These ribs shape the rear two thirds of a UAV's centre wing. There are ten in each wing, so 1,000 a year.

The datum is the leading edge (x = 0) and the flat underside (z = 0). The chord is 446 mm, and skins with glue take 0.9 mm on each face. The spar's 3 mm rear web ends at x 145 and has slots 3.1 x 14.1 mm, centred at z 29.7. Stiffening strips 6 mm wide and 8 mm deep run under the upper skin at x 218 and 308. A plywood rear spar, 3 mm thick, crosses at x 382 and is slotted from its top down to z 8. A cable bundle 6 mm thick passes at x 168.

Each rib takes about 20 N of air load at 3 g. The innermost pair also has a bolt post glued to its side at x 278 to 302, with about 200 N. Plywood plates 6 mm thick, which carry the rear bolt posts and the tail booms, lie on the lower skin from x 145 to 380. Their edges are glued to the sides of the innermost and the outermost pair.

Most of the rib only holds the skins apart, so 3 mm plywood is ample and the work lies in its crossings. All of them are cut by laser in one pass.

A 14 mm tab enters the spar's web and stops flush with its far side. At x 382 a 3.1 mm slot rises from the lower edge to z 8 and meets the rear spar's slot from above. Each part keeps about half the 15 mm depth there. Two notches of 6.2 x 8 mm in the upper edge take the stiffening strips.

Three windows lighten the rib and leave a rim about 6 mm deep. They stop short of both strips, so the wood under each notch is solid. The first window also passes the cable. The solid part from x 276 to 316 gives the bolt post its glue face. Using it in all ten ribs costs a little weight but keeps a single pattern.

The part in build123d (millimetres):

```python
"""Centre rib. Tabbed into the centre spar's rear web

Drawn in the aircraft's coordinates: the brief's datum, leading edge and flat underside, lies at x 770, z 516.
"""

import math
from collections import namedtuple
from functools import cache
from itertools import accumulate
from build123d import *

GLUE = 0.1  # bond line
PLY = 3
PLATE_PLY = 6
WING_TOP = (((0, .029), (0, .073), (.11, .135), (.3, .135), (.48, .135), (.688, .081), (1, 0)), (3, 2, 1))
WING_BOTTOM = (((0, .029), (0, .006), (.05, 0), (.17, 0), (1, 0)), (3, 1))
CENTRE_SKIN = 0.8
OUTER_SKIN = 1
NOSE_PART, NOSE_LAP = 0.012, 6  # the skins begin at this part of the chord, and lap so far onto a spruce leading edge
EDGE_CUT = 8.3  # the trailing edge ends so many skin thicknesses short of its point
ROOT_CHORD, TIP_CHORD = 446, 236
WING_X, WING_Z, TIP_X, TIP_Z = 770, 516, 820, 541  # leading edge and underside, at the root and at the tip
JOINT_Y = 524
TIP_Y = 2212
SPAR_X, REAR_SPAR_X = 896, 1152
CENTRE_CAP, OUTER_CAP = (32, 15), (30, 10, 8)  # width, thickness; width at root and tip, thickness
STIFFENER = (6, 8)
CENTRE_STIFFENERS = (0.49, 0.69)
RIB_TAB = 14
WING_RIBS = ((JOINT_Y + 3, PLATE_PLY), (610, PLY), (820, PLATE_PLY), (1090, PLY), (1370, PLY), (1650, PLY), (1930, PLY), (TIP_Y - 1.5, PLY))


def side_edges(side, station, y, wall=0, end=1.0):
    """The top or bottom of a section at y, `wall` inside the skin, from the leading edge to `end` of the chord."""
    (points, degrees), (x0, z0, chord) = side, station
    (u0, v0), (u1, v1) = points[-2:]
    poles = [Vector(x0 + u * chord, y, z0 + v * chord) for u, v in (*points[:-1], (end, v0 + (v1 - v0) * (end - u0) / (u1 - u0)))]
    way = 1 if points[1][1] > points[0][1] else -1
    inward = [Vector(d.Z, 0, -d.X) * way for d in ((b - a).normalized() for a, b in zip(poles, poles[1:]))]
    poles = [p + (a + b) * (wall / (1 + a.dot(b))) for p, a, b in zip(poles, inward[:1] + inward, inward + inward[-1:])]
    runs = [poles[k:k + d + 1] for k, d in zip([0, *accumulate(degrees)], degrees)]
    return [Edge.make_line(*run) if len(run) == 2 else Edge.make_bezier(*run) for run in runs]


def lines(*points):
    return [Edge.make_line(a, b) for a, b in zip(points, points[1:])]


def crossing(edges, axis, value):
    """The point where a chain of edges that rises along an axis (0, 1, 2) reaches a value."""
    edge = next((e for e in edges if tuple(e @ 1)[axis] >= value), edges[-1])
    curve = edge.geom_adaptor()
    low, high = curve.FirstParameter(), curve.LastParameter()
    for _ in range(40):
        mid = (low + high) / 2
        low, high = (mid, high) if curve.Value(mid).Coord()[axis] < value else (low, mid)
    return Vector(curve.Value(low))


def wing_station(y):
    """Leading edge, underside and chord of the outer wing at y."""
    part = (y - JOINT_Y) / (TIP_Y - JOINT_Y)
    return tuple(a + (b - a) * part for a, b in ((WING_X, TIP_X), (WING_Z, TIP_Z), (ROOT_CHORD, TIP_CHORD)))


Panel = namedtuple("Panel", "top bottom station place skin")
CENTRE = Panel(WING_TOP, WING_BOTTOM, lambda y: (WING_X, WING_Z, ROOT_CHORD), Location(), CENTRE_SKIN)
OUTER = Panel(WING_TOP, WING_BOTTOM, wing_station, Location(), OUTER_SKIN)


@cache
def heights(panel, x, y, wall=None):
    """Bottom and top of a panel at x and y, `wall` under its outside, or else inside its skins."""
    wall = panel.skin + GLUE if wall is None else wall
    return tuple(crossing(side_edges(side, panel.station(y), y, wall), 0, x).Z for side in (panel.bottom, panel.top))


def chord_x(panel, part, y):
    x0, _, chord = panel.station(y)
    return x0 + part * chord


def lap_x(panel, y):
    """The back of the leading edge strip."""
    return chord_x(panel, NOSE_PART, y) + NOSE_LAP


def edge_x(panel, y):
    return chord_x(panel, 1, y) - EDGE_CUT * panel.skin


def foil(panel, y, wall=0, to_x=None):
    """A panel's closed outline at y, `wall` under its outside, cut off square at to_x."""
    to_x = to_x or edge_x(panel, y)
    top, bottom = (side_edges(side, panel.station(y), y, wall) for side in (panel.top, panel.bottom))
    return Wire([*top[:-1], *lines(top[-1] @ 0, crossing(top, 0, to_x), crossing(bottom, 0, to_x), bottom[-1] @ 0), *bottom[-2::-1]])


def rib_outline(panel, y, from_x, to_x, wall=None):
    section = Face(foil(panel, y, panel.skin + GLUE if wall is None else wall, edge_x(panel, y) - 5))
    return Plane.XZ.offset(-y).to_local_coords(section) & patch(from_x, to_x, -100, 700)


def facing(point, way, x_dir=None):
    """A place at a point, with z along a way."""
    return Plane(point, x_dir=x_dir, z_dir=way).location


def patch(x0, x1, y0, y1):
    """A rectangle by its limits."""
    return Face(Wire.make_polygon([(x0, y0), (x1, y0), (x1, y1), (x0, y1)]))


def rounded(points, radius):
    """A polygon with all corners rounded."""
    face = Face(Wire.make_polygon(points))
    return face.fillet_2d(radius, face.vertices())


OUTER_SPAR_YS = (JOINT_Y + PLATE_PLY, TIP_Y - PLY)
BOX_YS = (OUTER_SPAR_YS[0], WING_RIBS[2][0] - WING_RIBS[2][1] / 2)  # here the outer spar is a box round the joiner
BOX_XS = tuple(SPAR_X + k * (CENTRE_CAP[0] / 2 + PLY) for k in (-1, 1))  # the centre spar is one from end to end


def on_top(panel, x, y, wall=0):
    """A place on a panel's upper side, `wall` under its outside; x runs aft along it."""
    a, b, c = (Vector(x + step, y, heights(panel, x + step, y, wall)[1]) for step in (-1, 0, 1))
    return facing(b, (c - a).cross(Vector(0, 1, 0)), c - a)


def stiffener_seat(panel, part, y):
    return Plane(on_top(panel, chord_x(panel, part, y), y, panel.skin + GLUE))


def stiffener_notch(panel, part, y):
    seat, half = stiffener_seat(panel, part, y), STIFFENER[0] / 2 + 0.12
    return Pos(seat.origin.X, seat.origin.Z) * Rot(Z=math.degrees(math.asin(seat.x_dir.Z))) * patch(-half, half, -STIFFENER[1] - GLUE / 2, 3)


def spar_at(panel, y):
    """The main spar at y: width and thickness of the caps, underside of the lower and top of the upper one."""
    if panel is CENTRE:
        return (*CENTRE_CAP, *heights(CENTRE, SPAR_X - CENTRE_CAP[0] / 2, 0))
    (y0, y1), (wide, narrow, thick) = OUTER_SPAR_YS, OUTER_CAP
    root, tip = heights(OUTER, SPAR_X - wide / 2, y0), heights(OUTER, SPAR_X + narrow / 2, y1)
    return (wide + (narrow - wide) * max(y - BOX_YS[1], 0) / (y1 - BOX_YS[1]), thick, *(a + (b - a) * (y - y0) / (y1 - y0) for a, b in zip(root, tip)))


JOINER_Z = sum(spar_at(CENTRE, 0)[2:]) / 2
RIB_RING = 7


def rib_window(panel, y, x0, x1):
    (a, d), (b, c) = (heights(panel, x, y, RIB_RING) for x in (x0, x1))
    return rounded([(x0, a), (x1, b), (x1, c), (x0, d)], min(7, (c - b) / 2.6, (d - a) / 2.6))


CENTRE_RIB_XS = (lap_x(CENTRE, 0) + GLUE / 2, edge_x(CENTRE, 0) - 12)
RIB_TABS = [patch(x - PLY, x + PLY, JOINER_Z - RIB_TAB / 2, JOINER_Z + RIB_TAB / 2) for x in BOX_XS]

with BuildPart() as rib:
    with BuildSketch(Plane.XZ):
        add([rib_outline(CENTRE, 0, BOX_XS[1], CENTRE_RIB_XS[1]), RIB_TABS[1]])
        add([stiffener_notch(CENTRE, part, 0) for part in CENTRE_STIFFENERS], mode=Mode.SUBTRACT)
        add(patch(REAR_SPAR_X - (PLY + GLUE) / 2, REAR_SPAR_X + (PLY + GLUE) / 2, WING_Z, WING_Z + 8), mode=Mode.SUBTRACT)
        add([rib_window(CENTRE, 0, *xs) for xs in ((923, 978), (998, 1046), (1086, 1122))], mode=Mode.SUBTRACT)
    extrude(amount=PLY / 2, both=True)

result = rib.part
```
